Two loaded cabinets stand side by side on the top panel of a 1,016 mm wide base, and their inner walls meet over its middle. Please design the member that carries the panel there.

Measure from the panel's underside and from the base's front. The panel is 1 mm steel. Its side flanges leave 1,010 mm of flat underside. The member's centre line runs across the base, 120 behind the front. Its share of the weight is 550 N at mid-span.

A lock strike is welded beneath it at the middle. The strike's feet lie 27 below the panel and reach from 21 to 145 back. They pull forward with 440 N when the van corners. Cabinet bolts at 42 and 340 from the front need a way 16 wide for the driver. Volume: 1,500 a year, in a damp van.

A flat bar would be heavy for its stiffness, so I fold a top-hat section from 1 mm DC01 steel. The crown is 50 mm wide and lies 27 mm below the panel, where the strike's feet need a flat face. Two 18 mm feet give the spot-welding electrodes room.

Welded on, the hat and the 86 mm strip of panel above it work as a closed tube with a section modulus of about 1,600 mm³. The load gives 550 × 1,000 / 4 = 137,500 N mm, so about 85 MPa.

The length is 1,000 mm, which leaves 5 mm at each end before the panel's flanges. Across the feet it spans 77 to 163 mm from the front, clear of both rows of bolts. It has no holes. Laser cutting and four folds make it, and it is powder coated with the base.

CAD program (CadQuery, mm):

```python
"""Stiffener, drawn on end: z runs along its length, across the base.

The panel's underside is x = 0, and x points down from it. y points to the base's back, and y = 0 lies 120 behind its front.
"""

import cadquery as cq

T = 1  # sheet thickness
BEND = 1  # inside radius of every bend
HAT_W, HAT_H, HAT_FOOT = 50, 27, 18  # the hat's width over its crown, its height, and the width of each foot
STIFFENER_L = 1000


def edges_at(points):
    """Filter for upright edges at the given points or their mirror images across the X axis."""
    return lambda e: (round(e.Center().x, 3), round(abs(e.Center().y), 3)) in points


length = STIFFENER_L

half = [(0, HAT_W / 2 + HAT_FOOT), (0, HAT_W / 2 - T), (HAT_H - T, HAT_W / 2 - T)]
back = [(T, HAT_W / 2 + HAT_FOOT), (T, HAT_W / 2), (HAT_H, HAT_W / 2)]
face_line = half + [(u, -v) for u, v in half[::-1]]
back_line = back + [(u, -v) for u, v in back[::-1]]

inner = [back[1], half[2]]
outer = [half[1], back[2]]

result = (
    cq.Workplane("XY")
    .polyline(face_line + back_line[::-1])
    .close()
    .extrude(length)
    .edges("|Z")
    .filter(edges_at(inner))
    .fillet(BEND)
    .edges("|Z")
    .filter(edges_at(outer))
    .fillet(BEND + T)
)
```
